An optical encoder sits on the back of our stepper motor and needs a cover against dust and knocks. Zero is the rear cap's back face, measured rearward.

The cap is 56.4 mm square with hollow corners and has four M2.5 threads at x −16.1, y 24.8 mm (z rearward, y up) and every 90°; screws are 20 mm long with 2.1 mm heads and enter 6 mm. Inside are a 49 mm board at 2.5 to 4.1 mm, a 30 mm code disc and the turning shaft end, which reaches 13 mm.

A cable hood lies on the top side up to 13.5 mm. Two thread-forming 2.5 mm screws hold it at 7.5 mm, 12.3 mm either side of the middle, entering 7.4 mm. The leads of a 6 mm cable pass from the hood to the board.

The machine leaves 27 mm behind the cap. No plastic crumbs may reach the disc. Volume: 50,000 a year; the case may reach 90 °C.

Screws that form their own thread and a 90 °C case point to PA6-GF30, injection-moulded with 2 mm walls and 1° of draft.

The cover is 16.5 mm deep. Its back wall starts at 14.5 mm, 1.5 mm behind the shaft end. The outline follows the cap's hollow corners, so the motor's mounting bolts still pass.

At the four corners the seats lie 2.5 mm deep, which sinks the 2.1 mm heads and puts the 20 mm screws 6 mm into the cap. Columns under the seats carry the clamping force to the cap, so the side walls do not bend.

Two bosses inside the top wall take the hood's screws. Their 2.2 mm pilot holes are 8.2 mm deep and blind: the screws stop 0.8 mm short, and whatever they scrape off stays in the hole. A slide in the mould forms them, as they lie across the direction of opening. A notch 16 mm wide and 10.5 mm long under the hood lets the cable's leads in.

The part in CadQuery (millimetres):

```python
"""Encoder cover."""

import cadquery as cq

CORE_DRAFT = 3
MOULD_DRAFT = 1
FINE_DRAFT = 0.5
MOULD_R = 0.5
FRAME = 56.4
HALF = FRAME / 2
FLUTE, FLUTE_R, FLUTE_EDGE_R = 19, 4.5, 2.5
REAR_L = 12
COVER_L = 16.5
COVER_SIDE = 16.1
SCREW_OUT = 24.8
M2_5_CLEAR = 2.7
SEAT_DEPTH, SEAT_MARGIN, CORNER_SIDE = 2.5, 3.6, 12
COVER_WALL, SEAT_WALL = 2, 1.5
COLUMN_MARGIN, BOSS_D, BOSS_DEPTH, PILOT_HOLE, PILOT_HOLE_DEPTH = 2.8, 5, 10, 2.2, 8.3
GATEWAY_W, GATEWAY_L = 16, 10.5  # notch under the hood
HOOD_SCREW_X = (4.5, 19.5)
HOOD_SCREW_Y = 12.3


def quarter_turns(side, out):
    """The point (-side, out) and its three quarter turns about the axis."""
    return [(-side, out), (-out, -side), (side, -out), (out, side)]


def drafted(sketch, start, end, angle):
    """A section at z = start, drawn out to z = end; it narrows on the way by the draft angle."""
    return cq.Workplane("XY", origin=(0, 0, start)).placeSketch(sketch).extrude(end - start, taper=angle)


def outline(inset=0):
    """The square with fluted corners that caps, stator and cover share."""
    half, flute = HALF - inset, FLUTE - inset
    return (
        cq.Sketch()
        .rect(2 * half, 2 * flute)
        .rect(2 * flute, 2 * half)
        .clean()
        .reset()
        .vertices("not (<X or >X or <Y or >Y)")
        .fillet(FLUTE_R + inset)
        .reset()
        .vertices("<X or >X or <Y or >Y")
        .fillet(max(FLUTE_EDGE_R - inset, 1))
        .reset()
    )


def cover_corners(margin):
    """The four corners of the cover that lie within a margin of its screws."""
    shift = CORNER_SIDE / 2 - margin
    return (
        cq.Sketch()
        .push(quarter_turns(COVER_SIDE + shift, SCREW_OUT + shift))
        .rect(CORNER_SIDE, CORNER_SIDE)
        .reset()
        .vertices()
        .fillet(margin)
        .reset()
    )


def cover_room():
    floor = COVER_L - COVER_WALL
    # Bosses for the hood's rear screws
    boss_start = HOOD_SCREW_X[1] - REAR_L - BOSS_D / 2
    bosses = (
        cq.Workplane("XY", origin=(0, 0, boss_start))
        .pushPoints([(-HOOD_SCREW_Y, HALF), (HOOD_SCREW_Y, HALF)])
        .slot2D(2 * BOSS_DEPTH, BOSS_D, 90)
        .extrude(floor - boss_start, taper=-FINE_DRAFT)
    )
    return (
        drafted(outline(COVER_WALL), 0, floor, MOULD_DRAFT)
        .faces(">Z")
        .edges()
        .fillet(MOULD_R)
        .cut(drafted(cover_corners(COLUMN_MARGIN), 0, floor, -MOULD_DRAFT))
        .cut(drafted(cover_corners(SEAT_MARGIN + SEAT_WALL), floor - SEAT_DEPTH, floor, -MOULD_DRAFT))
        .cut(bosses)
    )


def cover_gateway():
    return (
        cq.Workplane("XY")
        .center(0, HALF)
        .rect(GATEWAY_W, 4 * COVER_WALL)
        .extrude(GATEWAY_L, taper=CORE_DRAFT)
    )


def cover_pilots():
    """Blind holes for the thread-forming screws, which keep their crumbs from the code disc."""
    z = HOOD_SCREW_X[1] - REAR_L
    return (
        cq.Workplane("XZ", origin=(0, HALF, 0))
        .pushPoints([(-HOOD_SCREW_Y, z), (HOOD_SCREW_Y, z)])
        .circle(PILOT_HOLE / 2)
        .extrude(PILOT_HOLE_DEPTH, taper=FINE_DRAFT)
    )


def cover_screw_holes():
    seat = COVER_L - SEAT_DEPTH
    return (
        cq.Workplane("XY", origin=(0, 0, seat))
        .pushPoints(quarter_turns(COVER_SIDE, SCREW_OUT))
        .circle(M2_5_CLEAR / 2)
        .extrude(-seat, taper=-FINE_DRAFT)
    )


result = (
    drafted(outline(), 0, COVER_L, MOULD_DRAFT)
    .cut(drafted(cover_corners(SEAT_MARGIN), COVER_L - SEAT_DEPTH, COVER_L, -MOULD_DRAFT))
    .cut(cover_room())
    .cut(cover_gateway())
    .cut(cover_pilots())
    .cut(cover_screw_holes())
)
```
